This cover closes a small ball caster and keeps its balls in when the car is lifted. Heights are from the deck face toward the floor, which is at 16.55. A 13 mm steel ball is centred at 10.05; round it, 2 mm balls circulate in a steel cup 19.05 mm across whose rim is at 11.55. A steel pan with a 0.6 mm floor and a wall of 29.3 mm inner diameter, 2.9 high, will be crimped onto the part. On a 23.6 mm circle, 2.2 mm tapping screws come through the 4 mm deck at 60°, 180° and 300° and reach height 9. Pan and deck also have 2.4 mm holes at ±115° that must fix the caster's direction. The car has to cross 1 mm steps. 5,000 a year.

The cover holds balls, seat and screws at once, so it is one PP moulding with a 1.4 mm wall. PP is tough enough for the crimp and for tapping screws.

It ends at 14.5, so the ball stands out by 2 mm and the cover clears a 1 mm step. The 11.4 mm opening is smaller than the ball. Its lip is a cone, 0.35 mm off the ball at its two edges and 0.25 mm between them, too narrow for the 2 mm balls to escape, and a ledge at 11.75 roofs their way 0.2 mm past the cup's rim.

Three 5 mm bosses run out into the wall. Their inner sides centre the cup with 0.1 mm of play, and their 1.8 mm pilots take 8.4 mm of screw. Two 2.3 mm pegs reach through the pan and 1.9 mm into the deck; with the screw pattern they fit one way only. A 29.3 mm spigot enters the pan for the crimp. All the inner features draw on one core.

CAD program (build123d, mm):

```python
"""Caster dome. The cover. Its lip keeps the ball in and roofs the return way; three bosses centre the seat and take the screws, and two pegs clock it."""

import math
from build123d import *

DECK_T = 4
DRAFT, CORE_DRAFT = 1, 0.55  # degrees: lean()'s default, not used here; bores, bosses and the room for the seat
RUN = 0.2
LEAD_IN = 0.3
TIP_ROOM = 0.7
BALL_D, DOME_D, DOME_H, DOME_MOUTH, DOME_WALL, DOME_SKIRT = 13, 30.5, 14.5, 11.4, 1.4, 3.2
BASE_T = 0.6
BASE_BEND = 1.2
BASE_HOLE = 5
BASE_STEP = 0.7
BASE_CIRCLE = 23.6
BASE_TURN = 60
SPIGOT_R = DOME_D / 2 - BASE_T
CASTER_SCREW_L = 13
CASTER_PILOT = 1.8
CASTER_BOSS = 5
DOWEL_D, DOWEL_L, DOWEL_TURN, DOWEL_LUG = 2.3, 2.5, 115, 2.8  # two pegs on the dome fit base and deck one way only
BEAD_D = 2
SEAT_T, LOAD_ANGLE, RELIEF_R = 0.6, 35, 9.5  # the seat bears to LOAD_ANGLE from the pole, then opens on this radius into the return way
SEAT_RISE, LIP_GAP = 1.5, 0.35  # the seat's rim over the ball's centre; the dome's lip off the ball, at the lip's two edges
SEAT_R = BALL_D / 2 + BEAD_D
RETURN_R = RELIEF_R - (RELIEF_R - SEAT_R) * math.sin(math.radians(LOAD_ANGLE))  # the return way is 2.4 wide at the ball's equator
BALL_Z = BASE_T + BASE_STEP + math.sqrt((SEAT_R + SEAT_T) ** 2 - (BASE_HOLE / 2) ** 2)
SEAT_RIM = BALL_Z + SEAT_RISE


def polar(radius, degrees):
    return radius * math.cos(math.radians(degrees)), radius * math.sin(math.radians(degrees))


BASE = (Align.CENTER, Align.CENTER, Align.MIN)
TOP = (Align.CENTER, Align.CENTER, Align.MAX)
BASE_SPOTS = [polar(BASE_CIRCLE / 2, turn) for turn in range(BASE_TURN, 360, 120)]
DOWEL_SPOTS = [polar(BASE_CIRCLE / 2, s * DOWEL_TURN) for s in (1, -1)]


def lean(height, degrees=DRAFT):
    """How far a drafted wall moves over that height."""
    return height * math.tan(math.radians(degrees))


def half_section(*points):
    """A section for revolving about z, from (r, z) corners; a third number rounds that corner."""
    with BuildSketch() as section:
        Polygon(*[p[:2] for p in points], align=None)
        for r, z, radius in (p for p in points if len(p) == 3):
            fillet(section.vertices().sort_by_distance((r, z, 0))[0], radius)
    return Plane.XZ * section.sketch


def mouth(x, y, z, diameter, into):
    """The cone that chamfers a bore's mouth at level z; into: +1 if the bore runs up from there."""
    radii = (diameter / 2 + LEAD_IN, diameter / 2 - LEAD_IN)
    return Solid.make_cone(*radii, 2 * LEAD_IN, Plane((x, y, z), z_dir=(0, 0, into)))


skirt, roof, opening, inside = DOME_D / 2, DOME_H - DOME_WALL, DOME_MOUTH / 2, DOME_D / 2 - DOME_WALL
lip, ledge, pilot = BALL_D / 2 + LIP_GAP, SEAT_RIM + RUN, CASTER_SCREW_L - DECK_T + TIP_ROOM
nest, spigot_end = RETURN_R + SEAT_T + RUN / 2, BASE_T + BASE_BEND
lip_line = [(opening, BALL_Z + math.sqrt(lip ** 2 - opening ** 2)), (math.sqrt(lip ** 2 - (ledge - BALL_Z) ** 2), ledge)]
with BuildPart() as dome:
    revolve(half_section(
        (skirt, DOME_SKIRT), (skirt - 0.4, 7.2, 16), (skirt - 3.5, DOME_H - 0.4, 4.5), (opening + 2, DOME_H), (opening, DOME_H),
        *lip_line, (nest, ledge), (nest + lean(ledge - BASE_T, CORE_DRAFT), BASE_T),
        (SPIGOT_R - BASE_BEND, BASE_T), (SPIGOT_R, spigot_end), (SPIGOT_R, DOME_SKIRT)))
    with BuildPart(mode=Mode.SUBTRACT):
        revolve(half_section((0, 0), (skirt, 0), (skirt, spigot_end), (inside, spigot_end), (inside - 0.3, 7, 8), (skirt - 4.4, roof - 0.4, 0.8),
                             (nest + 0.1, roof - 0.4), (nest, ledge), (0, ledge)))
        with BuildSketch():  # bosses and lugs run out into the wall
            with PolarLocations(BASE_CIRCLE / 2 + 2, 3, start_angle=BASE_TURN):
                SlotCenterToCenter(4, CASTER_BOSS)
            with PolarLocations(BASE_CIRCLE / 2, 2, start_angle=DOWEL_TURN, angular_range=360 - 2 * DOWEL_TURN, endpoint=True):
                Rectangle(8, DOWEL_LUG)
        extrude(amount=DOME_H, taper=-CORE_DRAFT, mode=Mode.SUBTRACT)
    with Locations(*[(x, y, BASE_T) for x, y in DOWEL_SPOTS]):
        Cylinder(DOWEL_D / 2, DOWEL_L, align=TOP)
    chamfer(dome.edges().group_by(Axis.Z)[0], LEAD_IN)
    with Locations(*BASE_SPOTS):
        Cone(CASTER_PILOT / 2, CASTER_PILOT / 2 - lean(pilot, CORE_DRAFT), pilot, align=BASE, mode=Mode.SUBTRACT)
    add([mouth(x, y, BASE_T, CASTER_PILOT, 1) for x, y in BASE_SPOTS], mode=Mode.SUBTRACT)

result = dome.part
```
